This arm holds up the suction hose of a leaf loader so that the operator needn't, and 500 are made a year. From the axis of its upright mast, a box-section stub of 65 mm height and 40 mm width reaches 180 mm out, crossed by a 12 mm shoulder bolt at 58 mm; a cap plate on the mast ends 19 mm out, level with the arm's top. At its far end the arm carries a welded plate from which a chain hangs, at least 600 mm out, with 200 N on it, down or sideways, in all weathers.

The stub settles the section. Stock box tube of 75 by 50 by 4 mm has a 67 by 42 mm inside, which slides over the stub with 1 mm a side. Welded tube has a bead inside that can take up that gap, so I order it with the inside bead removed. In S235 it needs only sawing square and drilling, then welding to its end plate and powder coating.

The arm starts 20 mm from the mast's axis, just clear of the cap, and ends at 680 mm. It overlaps the stub by 160 mm, so 200 N at the end presses on the stub's tip with roughly 0.8 kN, which the walls take easily. Bending at that tip is 200 × 500 / 17,300 mm³ with the load down, under 6 MPa, and 200 × 500 / 13,700 mm³ with it sideways, just over 7 MPa; the section is far stronger than the load asks, and I accept the weight for the plain sliding fit.

One 13.5 mm cross hole, 38 mm from the inner end, takes the bolt, which only has to keep the arm on.

An 8 mm hole through the bottom wall, 15 mm from the outer end, drains the arm. Its play on the stub lets the outer end tip down, and without the hole the plate there would shut in rain that enters at the mast, up to some 8 mm deep. The hole's edge is 11 mm from the plate, which leaves room for the weld.

The model, in OpenSCAD:

```openscad
// Boom arm.

$fn = 96;

M12_CLEAR = 13.5;
BOOM_REACH = 680;
ARM_H = 75;
ARM_W = 50;
ARM_WALL = 4; // welded tube, ordered with the inside bead removed
ARM_START = 20;
ARM_BOLT_AT = 58;
DRAIN_D = 8;
DRAIN_AT = 15; // from the outer end
width = ARM_W;
height = ARM_H;
wall = ARM_WALL;
start = ARM_START;
end = BOOM_REACH;
eps = 0.01;

module rounded_rect(size, r) {
    offset(r = r)
        offset(delta = -r)
            square(size, center = true);
}

// Bar along X with its section in the YZ plane
module bar(size, r, from, to) {
    translate([from, 0, 0])
        rotate([90, 0, 90])
            linear_extrude(height = to - from)
                rounded_rect(size, r);
}

module bore() {
    bar([width - 2 * wall, height - 2 * wall], wall, start - eps, end + eps);
}

module bolt_hole() {
    translate([ARM_BOLT_AT, 0, 0])
        rotate([90, 0, 0])
            cylinder(h = 2 * width, d = M12_CLEAR, center = true);
}

// through the bottom wall only
module drain() {
    translate([end - DRAIN_AT, 0, -height])
        cylinder(h = height, d = DRAIN_D);
}

module tube() {
    difference() {
        bar([width, height], 2 * wall, start, end);
        bore();
        bolt_hole();
        drain();
    }
}

tube();
```
